The moving handle of crimping pliers ends in two parallel steel plates. They need a hard grip body, over which a soft 1.5 mm pad is moulded later on the outer side.

Datum: x from the tool's pivot; y from the plates' inner edge at x = 52, outward (mm).

- Plates: 12 over their outer faces, 8.2 apart, ending at x = 201. Outer edge: y = 29.4 at x = 53, 20.5 at 63, 16.8 at 72, 13.8 at 85, 11.3 at 152, 8.3 at 201. The inner edge runs straight from 0 to −1.7.
- Each plate's inner edge has a barb 0.85 high, from x = 170 to 176, steep toward the pivot.
- Stop lugs and a rack leave the plates on the inner side, up to x = 80.
- The midline between the two handles is at y = −4.5 when shut; fingers need a gap there.
- The hand presses with 350 N around x = 170 and must not slip toward the head.
- Pushed on from the end, without tools or glue.
- Oily hands, 0 to 40 °C; 2,000 a year.

The steel plates carry the bending, so the grip only spreads the hand's force and can be plastic. I mould it in PP. It is flexible enough to snap over the barbs, stands oil, and bonds to a compatible soft pad.

The body is 157.5 mm long and 20 mm thick over the pad. At the mouth it flares outward into a horn that keeps the hand off the head. Where the pad will lie, the surface is set back 1.5 mm and ends at a step.

The plates slide into a long cavity. Its sides open by 0.55° toward the mouth so that the mould core can be drawn, while the plates bear on its corners.

On the inner side the wall thins from about 2.6 mm behind the mouth to 1.1 mm at the plates' end. Its face stays 1.75 mm from the midline. Two windows, 7 mm long, take the barbs. A slot open to the mouth lets the lugs and rack out, and narrows to a tapered end.

The part in CadQuery (millimetres):

```python
"""Lever grip.

x runs from the grip's mouth, y outward from its inner face, z from the middle plane between the plates.
The brief's x is 52.2 more, and its y 2.75 less.
"""

from math import cos, radians, sin, tan
import cadquery as cq


def polar(radius, angle):
    return (radius * cos(radians(angle)), radius * sin(radians(angle)))


PLATE, GAP = 1.9, 8.2
INNER, OUTER = GAP / 2, GAP / 2 + PLATE
GRIP_WALL = 2.75
PAD = 1.5
LEVER_HORN = [(0, 17, 34.5, 8.2, 5), (0.2, 13, 36, 9.5, 5), (2, 8, 37.5, 10, 5), (5, 3.5, 35, 10, 4.5), (9, 0.8, 31.5, 10, 4), (14, 0, 28.5, 10, 3.5), (23, 0, 24.5, 10, 3)]
GRIP_ROWS = [(34, 0, 23, 10, 2.8), (48, 0, 24, 10, 2.8), (66, 0, 25, 10, 2.8), (85, 0, 23.5, 10, 2.8), (103, 0, 21.5, 10, 2.8), (121, 0, 19, 10, 2.8), (137, 0, 18, 9.5, 2.8),
             (147, 0, 18, 9.5, 2.8), (152, 0, 16.5, 9.5, 2.8), (155.5, 0.8, 13.5, 8, 2.8), (157, 2.4, 10.7, 5.6, 2.8), (157.5, 3.5, 9.3, 4, 2.8)]
PAD_EDGE = [(13.5, 34), (18, 22), (23.5, 15), (30.5, 13), (40, 14.5), (51, 18.3), (66, 20.8), (81, 20.7), (98, 18.5), (115, 15.5), (129, 11.3), (142, 8.2), (153, 7.7), (162, 7.7)]
HANDLE = [(20, 19.5, 2), (33, 16.5, 3), (100, 14, 3.5), (149, 11, 1.5)]
LEVER_MOUTH = [(-1, 34, 0.5), (4, 30.5, 1), (11, 24, 2.5)]
HANDLE_L, END_WALL, CORE_DRAFT = HANDLE[-1][0], 1.1, 0.55
BARB_X = 117.5
BARB_L = 7
JAW_SLOT, TAPER_END, TAPER_W = 29.5, 38, 5


def inner_edge(x):
    """The plates' inner edge in a grip."""
    return GRIP_WALL + (END_WALL - GRIP_WALL) * x / HANDLE_L


def grip_section(x, y0, y1, half, fullness):
    """The front half of a grip's section: nearly square inside, round outside, with 2 degrees of draft."""
    lean, points = tan(radians(2)), []
    for i in range(17):
        c, s = polar(1, i * 180 / 16)
        n = fullness if c > 0 else 7
        r = (abs(c) ** n + abs(s) ** n) ** (-1 / n)
        points.append(cq.Vector(x, (y0 + y1) / 2 + ((y1 - y0) / 2 - lean * half * r * s) * r * c, half * r * s))
    ways = [cq.Vector(0, -lean, way) * points[1].z for way in (1, -1)]
    curve = cq.Edge.makeSpline(points, tangents=ways, parameters=list(range(17)), scale=False)
    return cq.Wire.assembleEdges([curve, cq.Edge.makeLine(points[-1], points[0])])


def grip_loft(rows):
    """The front half of a smooth body; the rows' corners are cut off first, so that it can't bulge."""
    mix = lambda a, b: tuple(0.75 * u + 0.25 * v for u, v in zip(a, b))
    rows = [rows[0], *[row for a, b in zip(rows, rows[1:]) for row in (mix(a, b), mix(b, a))][1:-1], rows[-1]]
    return cq.Workplane(obj=cq.Solid.makeLoft([grip_section(*row) for row in rows]))


def grip_body():
    """The front half of the outside of the grip's hard core."""
    rows = LEVER_HORN + GRIP_ROWS
    whole = grip_loft(rows)
    under = grip_loft([(x * (1 - PAD / rows[-1][0]), y0 - PAD, y1 - PAD, half - PAD, n) for x, y0, y1, half, n in rows])
    edge = (
        cq.Workplane("XY", origin=(0, 0, -1))
        .moveTo(*PAD_EDGE[0])
        .spline(PAD_EDGE[1:], includeCurrent=True)
        .lineTo(PAD_EDGE[-1][0], 50)
        .lineTo(PAD_EDGE[0][0], 50)
        .close()
        .val()
    )
    zone = cq.Workplane(obj=cq.Solid.extrudeLinear(cq.Face.makeFromWires(edge), cq.Vector(-0.4, -0.4, 13)))
    return whole.cut(zone.cut(under))


def grip_room():
    """The room for the plates, which bear on its corners, and the slot for rack and lugs with its tapered end."""
    def section(x, top, arch, side=OUTER + 0.03, low=None):
        low, swell = low or inner_edge(x) - 0.03, 0.1 + abs(HANDLE_L + 1 - x) * tan(radians(CORE_DRAFT))
        half = [(low, side), (low + 0.6 * swell, side + swell), (top - 2.5 * swell, side + swell), (top + 0.05, side), (top + arch, side / 2)]
        points = [(x, y, z) for y, z in half] + [(x, y, -z) for y, z in half[::-1]]
        return cq.Wire.makePolygon([cq.Vector(*p) for p in points], close=True)

    rows = LEVER_MOUTH + HANDLE
    sections = [*[section(*row) for row in rows[:-1]], section(HANDLE_L + 0.1, *rows[-1][1:]), section(HANDLE_L + 4.5, 8, 1.5, 3.5, 3)]
    room = cq.Workplane(obj=cq.Solid.makeLoft(sections, True))

    half = [(-1, OUTER + 0.45, 0), (JAW_SLOT, OUTER + 0.12, 0.4), (JAW_SLOT, TAPER_W / 2 + 0.5, 1), (TAPER_END, TAPER_W / 2 - 0.5, 1.5)]
    corners = half + [(x, -z, r) for x, z, r in half[::-1]]
    depth = 5 + GRIP_WALL + 1.5
    slot = cq.Workplane("XZ", origin=(0, -5, 0)).polyline([c[:2] for c in corners]).close().extrude(-depth)
    for x, z, r in corners:
        if r:
            slot = slot.edges(cq.selectors.NearestToPointSelector((x, depth / 2 - 5, z))).fillet(r)
    return room.union(slot)


def barb_windows(reach=1):
    front, back = [
        cq.Workplane("XY", origin=(BARB_X, -reach, z)).box(BARB_L, reach + GRIP_WALL, PLATE + 0.1, centered=False)
        for z in (INNER - 0.1, -OUTER)
    ]
    return front.union(back)


def grip_core():
    return grip_body().mirror("XY", union=True).cut(grip_room()).cut(barb_windows())


result = grip_core()
```
